Five batteries ride in a steel tray on a mower that works on 45-degree banks. Something on the tray's floor must keep each in its place; a separate clamp holds them down. Datum: the tray's middle (x) and the inside of its front wall (y), in mm.

1. Batteries: 98 × 151 mm, 4.2 kg, upright corners rounded 4 mm. Four stand at x ±56 and ±161, y 110, long side fore and aft. The fifth is at x 0, y 244, long side across.
2. Floor: flat from y 3 to 311 and x −221 to 221.
3. M8 clamp bolts pass through at (0, 145) and (±88, 244).
4. Keep free the floor openings, 70 × 60 mm, at (±155, 250).
5. Shocks of 5 g sideways, about 210 N a battery.
6. 200 a year.

Separate stops would mean a dozen small pieces to place and weld. One laser-cut plate of S235, welded to the floor, sets all five batteries at once.

Each window is 99 × 152 mm, which leaves 0.5 mm all round, and its 3 mm corners stay clear of the battery's 4 mm ones. The narrowest web, between the outer and inner batteries, is 6 mm wide. With 6 mm plate it carries 210 N along its 152 mm as a built-in beam: 2.7 N·m over 36 mm³, or 74 MPa.

The web between the two middle batteries is 13 mm wide. A 9 mm hole for the clamp bolt would leave 2 mm on each side, so I cut the web away there over 24 mm. The rear two bolts get plain 9 mm holes. Behind the row the plate narrows to 200 mm round the fifth battery, and so leaves both floor openings free.

The part in CadQuery (millimetres):

```python
"""Battery frame. The inside of the tray's front wall lies at y = 395 here, so the brief's y is 395 less; z runs up from the tray's floor."""

import cadquery as cq

CLEAR = {3: 3.4, 4: 4.5, 5: 5.5, 6: 6.6, 8: 9, 10: 11, 12: 13.5, 16: 17}  # ISO 273 clearance holes
REAR_Y = 706
CROSS_Y = 398
TAB_T = 6
BATTERY = (98, 151, 95)
TRAY_HALF = 221
BATTERIES = (*[(x, 505, 0) for x in (-161, -56, 56, 161)], (0, 639, 90))  # x, y, turn
FRAME_T = 6
CLAMP_BOLTS = ((0, 540), (-88, 639), (88, 639))

TRAY_Y = (CROSS_Y - TAB_T / 2, REAR_Y + TAB_T / 2)  # the walls' insides

(front, rear), half = (TRAY_Y[0] + 12, TRAY_Y[1] - 8), TRAY_HALF - 2
frame = (
    cq.Workplane("XY")
    .polyline([(-half, front), (half, front), (half, 596), (100, 596), (100, rear), (-100, rear), (-100, 596), (-half, 596)])
    .close()
    .extrude(FRAME_T)
    .edges("|Z")
    .fillet(6)
)

# a window round each battery
window = cq.Workplane("XY").rect(BATTERY[0] + 1, BATTERY[1] + 1).extrude(FRAME_T).edges("|Z").fillet(3)
for x, y, turn in BATTERIES:
    frame = frame.cut(window.rotate((0, 0, 0), (0, 0, 1), turn).translate((x, y, 0)))

frame = (
    frame.faces(">Z")
    .workplane(origin=(0, 0, 0))
    .pushPoints(CLAMP_BOLTS[1:])
    .hole(CLEAR[8])
)
frame = frame.cut(cq.Workplane("XY").center(*CLAMP_BOLTS[0]).rect(20, 24).extrude(FRAME_T))

result = frame
```
